Design the right leg, with foot, of a 33 g walking toy; 50,000 a year. Origin: the toy's centre plane and the sole; x outward, y rearward, z up (mm).

- A 5.8 eccentric, throw 1.25, drives it at z 27.95, with a 7.6 flange at x 8.9.
- A fixed 2.4 pin guides it at z 48.75, reaching x 8.9, behind a shoulder ending at x 7.0.
- The motor's side is at x 6.5. A 1.8 shaft end stands out to x 7.1 at z 16.75; seen from the leg it wanders ±1.9 in y and ±1.25 in z.
- The body's floor, 14 up, has a window to x 11.9, y ±10.3. A second plate leaves the leg only y ±4.7; seen from the leg it wanders between z 38.8 and 43.8.
- A mirrored foot works beside it, half a turn later.

On this foot alone the toy must stand at 5° of tilt; its centre of mass is 41 up, at x -1. With both feet down, each takes 15 N from a hand. Overall, stay within x 20, y ±18.

Standing on one foot decides the shape. The centre of mass lies outside the sole, so a bar at toe and heel reaches 5.1 mm past the centre plane, 4.1 beyond that mass: atan(4.1/41) = 5.7°. The bars are 2.3 mm wide and 1.2 thick. They carry the toy's weight easily but not a hand's press, under which they bend until the other foot lands.

The sole runs from y = -12 to 14.5 and out to x = 17.7. The shoe above it is hollow, with walls of about 1.2 mm.

The leg is injection-moulded upright in ABS, so its faces have draft toward the top. It's a plate, 2.5 mm thick at the sole and about 1.5 at the guide, with a rib along each edge from the shoe past the eye. The ribs end at about x = 10.9 by the floor, 1 mm inside its window.

Eye and guide slot have 0.1 mm of play. The slot allows 1.45 mm each way for a throw of 1.25. A 6.6 mm wide window clears the shaft end by 0.5 mm at full swing.

The model, in CadQuery:

```python
"""Right leg. From the robot's centre plane and the sole; the shoe is hollow underneath."""

import math
import cadquery as cq

TORSO_Z = 13
TORSO_H = 46
LID_Z = TORSO_Z + TORSO_H
WIND_Z = 18
PLAY = 0.2
FINE_DRAFT = 0.6
GUIDE_RISE = 32
GUIDE_D = 2.4
MODULE = 0.4
PINION_TEETH = 8
MAIN_TEETH = 48
THROW = 1.25  # a foot lifts by only 2.5, as a higher step rocks the tall body over
ECCENTRIC_D = 5.8
LEG_PLAY = 0.1  # in eye and slot
LEG_X, LEG_T = 6.6, 2.5  # at the sole
RIB_X, RIB_W, RIB_RUN_OUT = 11, 1.8, (26, 32)  # a rib along each edge, from the shoe past the eye
ANKLE_W, HIP_Z, SHANK_W, SHANK_Z = 13.2, 30.5, 6, 37
SHAFT_WINDOW_D, SHAFT_WINDOW_DROP = 6.6, 7.5  # round the winding shaft
SOLE_IN_X, SOLE_OUT_X, SOLE_T, SOLE_CORNER = 6, 17.7, 1.2, 4.5
TOE_Y, HEEL_Y = -12, 14.5
BAR_W, BAR_ROOT_R = 2.3, 1.2
BAR_REACH = 5.1  # past the centre line
SHOE = [(0.8, 17, -11.2, 13.7, 4), (2.2, 16.7, -10.9, 13.3, 4), (3.4, 15.9, -9.9, 12.4, 3.9), (4.4, 14.5, -8.5, 11, 3.5), (5.2, 12.4, -7.2, 9.1, 2.8), (5.7, 10.2, -6.3, 7.6, 1.6)]  # z, side, toe, heel, corner
SHOE_ROOM = [(-0.2, 15.8, -10, 12.5, 2.9), (1.8, 15.5, -9.7, 12.1, 2.9), (3.2, 14.5, -8.5, 11, 2.7), (4.4, 11.8, -6.6, 8.6, 2)]
SHOE_WALL = 1.2


def polar(r, angle, centre=(0, 0)):
    return (centre[0] + r * math.cos(math.radians(angle)), centre[1] + r * math.sin(math.radians(angle)))


def centre_distance(teeth, other_teeth):
    return MODULE * (teeth + other_teeth) / 2


CRANK_RISE = centre_distance(MAIN_TEETH, PINION_TEETH)
SHAFT_Z, EYE_Z, GUIDE_Z = [WIND_Z + rise - THROW for rise in (0, CRANK_RISE, GUIDE_RISE)]  # on a leg
GUIDE_TRAVEL = 2 * (THROW + PLAY)


def shoe_section(z, side, toe, heel, corner):
    """A level section of the shoe; it runs on past the leg's inner face."""
    return (
        cq.Workplane("XY", origin=(0, 0, z))
        .moveTo(side - corner, heel)
        .lineTo(corner - side, heel)
        .tangentArcPoint((-corner, -corner))
        .lineTo(-side, toe + corner)
        .tangentArcPoint((corner, -corner))
        .lineTo(side - corner, toe)
        .tangentArcPoint((corner, corner))
        .lineTo(side, heel - corner)
        .tangentArcPoint((-corner, corner))
        .close()
        .val()
    )


def leaning(x, angle):
    """An upright plane at x that leans outward by a draft angle."""
    return cq.Plane(origin=(x, 0, 0), xDir=(0, 1, 0), normal=(1, 0, -math.tan(math.radians(angle))))


def sole_plate():
    """The sole, with a bar at toe and heel that lets the robot stand on this foot alone."""
    half_l = (HEEL_Y - TOE_Y) / 2
    bar_y = half_l - BAR_W
    bar_x = BAR_W / 2 - BAR_REACH
    return (
        cq.Workplane("XY", origin=(0, TOE_Y + half_l, 0))
        .moveTo(SOLE_OUT_X, 0)
        .lineTo(SOLE_OUT_X, half_l - SOLE_CORNER)
        .tangentArcPoint((-SOLE_CORNER, SOLE_CORNER))
        .lineTo(bar_x, half_l)
        .threePointArc((-BAR_REACH, bar_y + BAR_W / 2), (bar_x, bar_y))
        .lineTo(SOLE_IN_X - BAR_ROOT_R, bar_y)
        .tangentArcPoint((BAR_ROOT_R, -BAR_ROOT_R))
        .lineTo(SOLE_IN_X, 0)
        .mirrorX()
        .extrude(SOLE_T)
        .faces(">Z")
        .edges()
        .fillet(SOLE_T / 2)
    )


def shoe_body(rows, inner_x):
    shoe = cq.Solid.makeLoft([shoe_section(*row) for row in rows])
    outside = cq.Workplane(leaning(inner_x, FINE_DRAFT)).rect(2 * LID_Z, 2 * LID_Z).extrude(LID_Z)
    return cq.Workplane(obj=shoe).intersect(outside)


def leg_blade():
    """A channel from the shoe past the eye, then narrowing to a flat shank; every face has draft toward the top."""
    slope, head_z = math.tan(math.radians(FINE_DRAFT)), GUIDE_Z + GUIDE_TRAVEL / 2
    head = polar(SHANK_W / 2, FINE_DRAFT, (0, head_z))
    edge = [(ANKLE_W / 2, SOLE_T), (ANKLE_W / 2 - slope * (HIP_Z - SOLE_T), HIP_Z), (head[0] + slope * (head[1] - SHANK_Z), SHANK_Z), head]
    blade = (
        cq.Workplane("YZ")
        .polyline([(-y, z) for y, z in edge[::-1]] + edge)
        .threePointArc((0, head_z + SHANK_W / 2), (-head[0], head[1]))
        .close()
        .extrude(SOLE_OUT_X)
    )
    outer = [(RIB_X, 0), (RIB_X, RIB_RUN_OUT[0]), (LEG_X + LEG_T, RIB_RUN_OUT[1]), (LEG_X + LEG_T, LID_Z)]
    side = (
        cq.Workplane("XZ")
        .polyline([(LEG_X, 0), *[(x - slope * z, z) for x, z in outer], (LEG_X + slope * LID_Z, LID_Z)])
        .close()
        .extrude(ANKLE_W, both=True)
    )
    foot_w = ANKLE_W / 2 - RIB_W
    top_w = foot_w + slope * LID_Z
    channel = (
        cq.Workplane(leaning(LEG_X + LEG_T, -FINE_DRAFT))
        .polyline([(-foot_w, 0), (foot_w, 0), (top_w, LID_Z), (-top_w, LID_Z)])
        .close()
        .extrude(RIB_X)
    )
    return blade.intersect(side).cut(channel)


def leg_openings():
    """A window round the winding shaft, the eye for the eccentric, and the slot for the guide pin."""
    return (
        cq.Workplane("YZ")
        .moveTo(0, SHAFT_Z - SHAFT_WINDOW_DROP / 2)
        .slot2D(SHAFT_WINDOW_DROP + SHAFT_WINDOW_D, SHAFT_WINDOW_D, 90)
        .moveTo(0, EYE_Z)
        .circle((ECCENTRIC_D + LEG_PLAY) / 2)
        .moveTo(0, GUIDE_Z)
        .slot2D(GUIDE_TRAVEL + GUIDE_D + LEG_PLAY, GUIDE_D + LEG_PLAY, 90)
        .extrude(SOLE_OUT_X)
    )


result = (
    sole_plate()
    .union(shoe_body(SHOE, LEG_X))
    .union(leg_blade())
    .cut(shoe_body(SHOE_ROOM, LEG_X + SHOE_WALL))
    .cut(leg_openings())
)
```
